A recliner's moving bracket, 5 mm thick and rounded to 12 mm about a 10 mm pin, is pushed along a rail by this part. From the axis of the lead screw in the rail, the pin lies 36 mm down. The anodised rail reaches 13.5 mm down, 8.8 mm up and 18 mm to each side. Its top is open for 10.8 mm either side of the middle, but a cover with its top at 13.7 mm closes that from 12 mm on one side to 7 mm on the other. The screw is Tr14x3, greased. Two switch levers, 12.4 mm beside the axis on the cover's wider side, rise toward the rail's ends to noses of 1.3 mm radius, which stand 2.1 mm above it and must be pressed down 2.4 mm in passing. Thrust is 600 N running and 1,500 N at the peak, both ways, over 228 mm of travel. 200,000 a year.

Acetal slides on anodised aluminium and on the screw without liners, so sleeve, nut and fork are one moulding. A core that is screwed out forms the thread.

The pin's offset makes 1,500 N x 36 mm = 54 N m, which the 46 mm sleeve puts on the rail as at least 1.2 kN at each end. Narrow lands without draft do the bearing, with 0.2 mm of play at base and lips. The sleeve therefore bears after 0.5° of tilt, before the nut binds.

The nut's thread is 33 mm long and sees about 3 MPa at the peak. A web 4.1 mm thick leaves through the gap beside the cover. It points at the screw's axis, so the thrust doesn't twist it.

A fin beside the nut, with 30° ramps, presses the levers. The fork's cheeks are about 8 mm thick: 9.5 MPa under the pin. Pockets outside leave a 2.5 mm skin and keep the walls even.

The model, in build123d:

```python
"""Carriage. x runs along the rail from the sleeve's middle; y is up and z across, both from the screw's axis, with the cover's wider side at -z."""

import math
from functools import cache
from build123d import *

DRAWN = 146  # from the actuator's rear pin to the sleeve's middle, as drawn; it sets only the thread's phase
PIN_OFFSET = 36  # carriage pin below the screw
PIN_HOLE = 10.2  # for 10 mm clevis pins, ISO 2341
FORK_GAP = 6  # between the fork's cheeks
DRAFT = 1
CORE_DRAFT = 0.6
RIB = 2.2
RAIL_BASE, RAIL_EDGE = -13.5, 8.8
RAIL_HALF = 18
RAIL_CORNER = 2.5
COVER_TOP = 13.7
COVER_NEAR = 7
COVER_FAR = -12
CARRIAGE_L, CARRIAGE_W, CARRIAGE_CORNER = 46, 43, 8
CARRIAGE_HALF = 24.6
SLIDE_PLAY, SIDE_PLAY, SLIDE_LEAD_IN = 0.2, 0.3, 0.5  # at the lands on base and lips; at those on the rail's sides
LAND_RELIEF = 0.35  # play of the drafted faces between the lands, at mid-length
BASE_LAND, LIP_LAND, SIDE_LANDS = (9, 15), (13.2, 17.2), ((-9.5, -7), (3.5, 6))
COVER_PLAY = 0.6  # round the cover, which carries no load
WEB_T, WEB_ANGLE = 4.1, 40  # the nut's web points at the screw's axis, so that the thrust doesn't twist it
SKIN = 2.5  # wall under the pockets
POCKET_COLUMNS, POCKET_PITCH, POCKET_W = 6, 7.1, 4.2
POCKET_ROWS = ((11.2, 18.6), (6.5, 9.1), (1.7, 4.4), (-4.8, -0.5), (-18.6, -6.9))
POCKET_FLOOR, POCKET_ROOT = 10.5, 0.6  # deepest floor; radius round the floors of sleeve and ear
EAR_R, EAR_ROOT, EAR_HALF, EAR_CORNER = 14, 38.6, 11, 0.8
EAR_RIBS = (0, 52, 90, 128, 180, 225, 270, 315)
NUT_D, NUT_L, NUT_MOUTH = 18.6, 33, 15  # boss; length of its thread; bore at both ends
CAM_FACE, CAM_W, CAM_TIP, CAM_FLAT, CAM_RAMP = -0.5, 2.2, -13.4, 21, 30  # fin beside the nut that works the limit switches
PITCH = 3
FLANK = 15
NUT_MINOR, NUT_MAJOR, NUT_GROOVE = 11.4, 14.8, 1.35  # with 0.46 of backlash the nut can tilt 1.2 deg on the screw, the sleeve only 0.5 deg on the rail
BEARING_X = -37  # from the same pin; the screw's groove crosses +y at whole pitches from here


def tan(angle):
    return math.tan(math.radians(angle))


def outline(*corners):
    """A closed sketch through corners (u, v) or (u, v, radius)."""
    if sum(a[0] * b[1] - a[1] * b[0] for a, b in zip(corners, corners[1:] + corners[:1])) < 0:
        corners = corners[::-1]
    with BuildSketch() as sketch:
        Polygon(*[c[:2] for c in corners], align=None)
        for u, v, radius in (c for c in corners if len(c) == 3):
            fillet(sketch.vertices().sort_by_distance((u, v, 0))[0], radius)
    return sketch.sketch


def span(u0, u1, v0, v1, radius=None):
    """A rectangle between its four sides."""
    return outline(*[(u, v, radius) if radius else (u, v) for u, v in ((u0, v0), (u1, v0), (u1, v1), (u0, v1))])


def discs(d, *centres):
    with BuildSketch() as sketch:
        with Locations(*centres or [(0, 0)]):
            Circle(d / 2)
    return sketch.sketch


def drafted(sketch, start, end, angle=CORE_DRAFT):
    """Each face of the sketch drawn along z from start to end, narrowing by its draft."""
    base, prisms = Plane((0, 0, start), z_dir=(0, 0, end - start)), []
    for face in sketch.faces():
        with BuildPart() as prism:
            extrude(Pos(0, 0, start) * face, amount=abs(end - start), dir=base.z_dir)
            draft(prism.faces() - prism.faces().filter_by(Axis.Z), base, angle)
        prisms.append(prism.solid())
    return Part(prisms)


def sunk(sketch, mouth, floor, radius):
    """Each face of the sketch as a drafted pocket, with the edges of its floor rounded."""
    with BuildPart() as pockets:
        add(drafted(sketch, mouth, floor))
        fillet(pockets.edges().group_by(Axis.Z)[-1 if floor > mouth else 0], radius)
    return pockets.part


def turned(*corners):
    """The outline (radius, z) revolved about z."""
    with BuildPart() as body:
        with BuildSketch(Plane.XZ):
            add(outline(*corners))
        revolve(axis=Axis.Z)
    return body.part


def thread_turn(root, mouth, width, flank, lead):
    """One right-handed turn of a thread's groove, width wide at radius root, and open at radius mouth."""
    half = width / 2 + abs(mouth - root) * tan(flank)
    with BuildPart() as groove:
        with BuildLine():
            path = Helix(lead, lead, root)
        with BuildSketch(Plane.XZ):
            add(outline((root, -width / 2), (mouth, -half), (mouth, half), (root, width / 2)))
        sweep(path=path, is_frenet=True)
    return groove.part


def spoke_pockets(shape, rim, ribs, corner):
    """The pockets that a rim, a hub round the pin hole and radial ribs leave in a lug."""
    with BuildSketch() as pockets:
        add(shape)
        offset(amount=-rim, kind=Kind.INTERSECTION)
        Circle(PIN_HOLE / 2 + RIB, mode=Mode.SUBTRACT)
        for angle in ribs:
            Rectangle(40, RIB, rotation=angle, align=(Align.MIN, Align.CENTER), mode=Mode.SUBTRACT)
        fillet(pockets.vertices().filter_by(lambda v: is_corner(v, pockets.edges())), corner)
    return pockets.sketch


def is_corner(vertex, edges):
    ways = [e % t for e in edges for t in (0, 1) if (e @ t - Vector(vertex)).length < 1e-4]
    return ways[0].cross(ways[1]).length > 0.1


def is_crease(edge, faces):
    normals = [f.normal_at(edge @ 0.5) for f in faces if edge in f.edges()]
    return normals[0].cross(normals[1]).length > 0.1


NUT_PHASE = (PITCH / 2 + DRAWN + BEARING_X) % PITCH  # where the nut's groove crosses +y
CARRIAGE_LEAN = CARRIAGE_L / 2 * tan(CORE_DRAFT)


def barrel(y0, y1, half, radius):
    """A rounded section along the carriage whose sides lean in from the parting."""
    lean = half * tan(DRAFT)
    with BuildPart() as body:
        with BuildSketch(Plane.YZ):
            add(outline((y0, 0), (y0 + lean, -half, radius), (y1 - lean, -half, radius), (y1, 0), (y1 - lean, half, radius), (y0 + lean, half, radius)))
        extrude(amount=CARRIAGE_L / 2, both=True)
    return body.part


def from_both_ends(sketch, start, end, angle=CORE_DRAFT):
    """A section (y, z) drafted along x from start to end, and its mirror image."""
    with BuildPart() as pair:
        add(Plane.YZ * drafted(sketch, start, end, angle))
        mirror(about=Plane.YZ)
    return pair.part


def ear_outline():
    """About the pin hole: two tangents from the sleeve to the round end."""
    root = PIN_OFFSET - CARRIAGE_W / 2
    slope = math.degrees(math.atan2(root, EAR_ROOT / 2) + math.asin(EAR_R / math.hypot(root, EAR_ROOT / 2)))
    top, apex = root + RIB, -EAR_R / math.cos(math.radians(slope))
    half = (top - apex) / tan(slope)
    return outline((-half, top), (0, apex, EAR_R), (half, top))


def fork_gap(root, tip=-PIN_OFFSET - EAR_R - 1):
    """Between the cheeks; it opens toward their tips."""
    half = lambda y: FORK_GAP / 2 - (y + CARRIAGE_W / 2) * tan(CORE_DRAFT)
    with BuildPart() as gap:
        with BuildSketch(Plane.YZ):
            add(outline((root, -half(root), 1), (root, half(root), 1), (tip, half(tip)), (tip, -half(tip))))
        extrude(amount=CARRIAGE_L / 2, both=True)
    return gap.part


def pocket_column():
    """One column of the sleeve's pockets, on both sides. Their floors follow the walls round rail and cover, and all edges there are rounded."""
    base, edge, half = RAIL_BASE - SKIN - 0.45, RAIL_EDGE + SKIN + 0.45, RAIL_HALF + LAND_RELIEF + SKIN
    with BuildPart() as column:
        add([drafted(span(-POCKET_W / 2, POCKET_W / 2, *row), CARRIAGE_HALF, POCKET_FLOOR) for row in POCKET_ROWS])
        mirror(about=Plane.XY)
        with BuildSketch(Plane.YZ):
            add(outline((base, -half, 3), (edge, -half, SKIN), (edge, half, SKIN), (base, half, 3)))
            add(span(0, COVER_TOP + COVER_PLAY + SKIN + 0.2, COVER_FAR - COVER_PLAY - SKIN - 0.2, 0, 3))
        extrude(amount=POCKET_W, both=True, mode=Mode.SUBTRACT)
        floors = column.edges().filter_by(lambda e: max(abs(v.Z) for v in e.vertices()) < CARRIAGE_HALF - 1)
        fillet(floors.filter_by(lambda e: is_crease(e, column.faces())), POCKET_ROOT)
    return column.part


@cache
def carriage_skin():
    """The outside: sleeve with its grid of pockets, and the fork with its ribs."""
    column = pocket_column()
    with BuildPart() as ear_pockets:
        add(Pos(0, -PIN_OFFSET) * sunk(spoke_pockets(ear_outline(), RIB, EAR_RIBS, EAR_CORNER), EAR_HALF, FORK_GAP / 2 + SKIN, POCKET_ROOT))
        mirror(about=Plane.XY)
    with BuildPart() as ear:
        add(Pos(0, -PIN_OFFSET) * drafted(ear_outline(), 0, EAR_HALF, DRAFT))
        mirror(about=Plane.XY)
        add(fork_gap(-CARRIAGE_W / 2 - 0.1), mode=Mode.SUBTRACT)
    with BuildPart() as skin:
        add(barrel(-CARRIAGE_W / 2, CARRIAGE_W / 2, CARRIAGE_HALF, CARRIAGE_CORNER))
        fillet(skin.faces().filter_by(Axis.X).edges(), 1)
        add(ear.part)
        add(ear_pockets.part, mode=Mode.SUBTRACT)
        with GridLocations(POCKET_PITCH, 0, POCKET_COLUMNS, 1):
            add(column, mode=Mode.SUBTRACT)
        with Locations((0, -PIN_OFFSET)):
            Cylinder(PIN_HOLE / 2, 2 * EAR_HALF, mode=Mode.SUBTRACT)
    return skin.part


def slide_lands():
    """The strips that bear on the rail, across it. They have no draft, so that the sleeve is as close at its ends as in its middle."""
    base, edge, half = RAIL_BASE - SLIDE_PLAY, RAIL_EDGE + SLIDE_PLAY, RAIL_HALF + SIDE_PLAY
    with BuildSketch() as lands:
        add([span(base - 1, base, *BASE_LAND), span(edge, edge + 1, *LIP_LAND), *[span(*ys, half, half + 1) for ys in SIDE_LANDS]])
        mirror(about=Plane.XZ)
    return lands.sketch


def carriage_hollows():
    """What is open toward the ends: the passage for rail and cover, the coring and both mouths of the nut."""
    end, play, room = CARRIAGE_L / 2, LAND_RELIEF + CARRIAGE_LEAN, COVER_PLAY + CARRIAGE_LEAN
    base, edge, half = RAIL_BASE - play, RAIL_EDGE + play, RAIL_HALF + play
    top, near, far = COVER_TOP + room, COVER_NEAR + room, COVER_FAR - room
    mouth = span(base - SLIDE_LEAD_IN / 2, edge + SLIDE_LEAD_IN / 2, -half - SLIDE_LEAD_IN / 2, half + SLIDE_LEAD_IN / 2, 1.4)
    with BuildSketch() as nut:  # boss, and the web that ties it to the sleeve through the slot
        Circle(NUT_D / 2)
        Rectangle(RAIL_HALF, WEB_T, rotation=WEB_ANGLE, align=(Align.MIN, Align.CENTER))
        fillet(nut.vertices().filter_by(lambda v: Vector(v).length < NUT_D / 2 + 0.1), 2)
    with BuildPart() as cam:
        add(from_both_ends(span(CAM_FACE, CAM_FACE + CAM_W, CAM_TIP, -NUT_MOUTH / 2), 0, end))
        foot = CAM_FACE + CAM_FLAT * tan(CORE_DRAFT)
        with BuildSketch():  # ramps
            add([outline((side * (CAM_FLAT - 1), foot - tan(CAM_RAMP)), (side * end, foot - tan(CAM_RAMP)), (side * end, foot + (end - CAM_FLAT) * tan(CAM_RAMP))) for side in (1, -1)])
        extrude(amount=CAM_TIP, mode=Mode.SUBTRACT)
    with BuildPart() as passage:
        add(from_both_ends(outline((base, -half, RAIL_CORNER), (edge, -half, 0.8), (edge, far), (top, far, 1.5), (top, near, 0.8), (edge, near), (edge, half, 0.8), (base, half, RAIL_CORNER)), end, 0))
        extrude(Plane.YZ * slide_lands(), amount=end, both=True, mode=Mode.SUBTRACT)
        add(from_both_ends(mouth, end, end - 3 * SLIDE_LEAD_IN, 30))
        add(from_both_ends(nut.sketch, 0, end), mode=Mode.SUBTRACT)
        add(cam.part, mode=Mode.SUBTRACT)
        for y in ((top + CARRIAGE_W / 2) / 2, (base - CARRIAGE_W / 2) / 2):  # cores out the thick walls
            add(from_both_ends(span(y - 1.4, y + 1.4, -POCKET_FLOOR + SKIN, POCKET_FLOOR - SKIN, 1.2), end, 1.2))
        add(from_both_ends(discs(NUT_MOUTH), NUT_L / 2, end, -CORE_DRAFT))
    return passage.part


@cache
def nut_room():
    """The nut's bore with its thread, countersunk at both ends, along z; a core that is screwed out forms it."""
    groove = thread_turn(NUT_MAJOR / 2, NUT_MINOR / 2 - 0.3, NUT_GROOVE, FLANK, PITCH)
    reach, end, sink = math.ceil(NUT_L / 2 / PITCH), NUT_L / 2, (NUT_MOUTH - NUT_MINOR) / 2
    with BuildPart() as teeth:
        add(turned((NUT_MINOR / 2, sink - end), (NUT_MOUTH / 2, -end), (NUT_D / 2, -end), (NUT_D / 2, end), (NUT_MOUTH / 2, end), (NUT_MINOR / 2, end - sink)))
        with Locations(*[(0, 0, NUT_PHASE + k * PITCH) for k in range(-reach - 2, reach + 1)]):
            add(groove, mode=Mode.SUBTRACT)
    with BuildPart() as room:
        Cylinder(NUT_MOUTH / 2 - 0.05, NUT_L)
        add(teeth.part, mode=Mode.SUBTRACT)
    return room.part


with BuildPart() as carriage:
    add(carriage_skin())
    add(carriage_hollows(), mode=Mode.SUBTRACT)
    add(Plane.YZ * nut_room(), mode=Mode.SUBTRACT)

result = carriage.part
```
